This is the main member of a quadcopter's arm: it carries the motor and runs back to the centre frame on both sides. The datum lies on the motor's axis, 28 mm below the motor's seat. The root fittings, made to suit, start 1106 mm inboard, 197 mm to each side and 356 mm lower. Two 35 mm chords prop it from below, 168 mm inboard and 123.5 mm to each side. An 8 mm motor plate lies on top. Under it hang six screw heads, 16 mm wide and 10 mm high, on a 160 mm circle. A battery 308 mm wide must lift out between the sides, from 918 to 1167 mm inboard. Thrust is 2.7 kN upward. Joints are welded and then aged. Make 20 a year.

One continuous tube avoids a joint at the motor, where load and vibration are greatest. I bend it from 6061, 40 x 2.5 mm. Outboard of the chords it is a cantilever: 2.7 kN x 168 mm, shared by two sides of 2600 mm³ each, gives 87 MPa. Aged tube beside a weld yields at about 170 MPa.

The loop is bent about the motor's axis at 110 mm. Ten millimetres below the plate the tube's inner flank is at 92.7 mm, and the screw heads reach 88 mm, so they clear it by at least 4.7 mm. At a radius of 105 mm they could touch.

From the loop the sides spread by 4.5 degrees each, which leaves the battery 8.5 mm a side at its tightest. One further bend of about 24 degrees on each side, at the same radius, leads down to the root. About 2.7 m of tube is bent in the soft T4 state, as ageing follows anyway. A 3 mm hole near one end vents it.

CAD program (CadQuery, mm):

```python
"""Arm bow. The origin is the quadcopter's centre at ground level, with x outboard and z up; the brief's datum lies at x = 1900, z = 1528."""

import math
import cadquery as cq

Z = cq.Vector(0, 0, 1)


def sin(degrees):
    return math.sin(math.radians(degrees))


def cos(degrees):
    return math.cos(math.radians(degrees))


def tan(degrees):
    return math.tan(math.radians(degrees))


MAIN_TUBE = (40, 2.5)
BEND_R = 110
BREATHER_D, BREATHER_AT = 3, 50  # lets the air out of each tube in welding and ageing
TOP_Z = 1135
INNER_FACE = 710
ROOT_REACH = 52
FORK_SHOULDER = 40
MOTOR_X, BOW_Z = 1900, 1528
UPPER_RISE = 24
BOW_TOE = 4.5


def other_side(point):
    return cq.Vector(point.x, -point.y, point.z)


BOW_APEX = cq.Vector(MOTOR_X + BEND_R / sin(BOW_TOE), 0, BOW_Z)


def on_bow(x, z):
    return cq.Vector(x, (BOW_APEX.x - x) * tan(BOW_TOE), z)


UPPER_PIN = on_bow(INNER_FACE + ROOT_REACH * cos(UPPER_RISE), TOP_Z + ROOT_REACH * sin(UPPER_RISE))
BOW_KNEE = on_bow(INNER_FACE + (BOW_Z - TOP_Z) / tan(UPPER_RISE), BOW_Z)
UPPER_WAY = (BOW_KNEE - UPPER_PIN).normalized()
BOW_ROOT = UPPER_PIN + UPPER_WAY * FORK_SHOULDER
BOW = [BOW_ROOT, BOW_KNEE, BOW_APEX, other_side(BOW_KNEE), other_side(BOW_ROOT)]


def breather(tube, start, way):
    """Where a tube that runs from start along way is pierced, and the outward direction there."""
    out = way.cross(Z).normalized()
    return start + way * BREATHER_AT + out * (tube[0] / 2), out


def bends(points, radius=BEND_R):
    """The start, middle and end of the bend at each corner of a path."""
    found = []
    for before, corner, after in zip(points, points[1:], points[2:]):
        into, out = (corner - before).normalized(), (after - corner).normalized()
        angle = math.degrees(into.getAngle(out))
        leg = radius * tan(angle / 2)
        middle = corner + (out - into).normalized() * (radius / cos(angle / 2) - radius)
        found.append((corner - into * leg, middle, corner + out * leg))
    return found


tube = MAIN_TUBE
points = BOW

edges = []
here = points[0]
for start, middle, end in bends(points):
    edges.append(cq.Edge.makeLine(here, start))
    edges.append(cq.Edge.makeThreePointArc(start, middle, end))
    here = end
edges.append(cq.Edge.makeLine(here, points[-1]))
path = cq.Wire.assembleEdges(edges)

at, out = breather(tube, points[0], UPPER_WAY)
hole = (
    cq.Workplane(cq.Plane(origin=at, normal=out))
    .circle(BREATHER_D / 2)
    .extrude(-(tube[1] + 2))
)

result = (
    cq.Workplane(cq.Plane(origin=points[0], normal=UPPER_WAY))
    .circle(tube[0] / 2)
    .circle(tube[0] / 2 - tube[1])
    .sweep(path)
    .cut(hole)
)
```
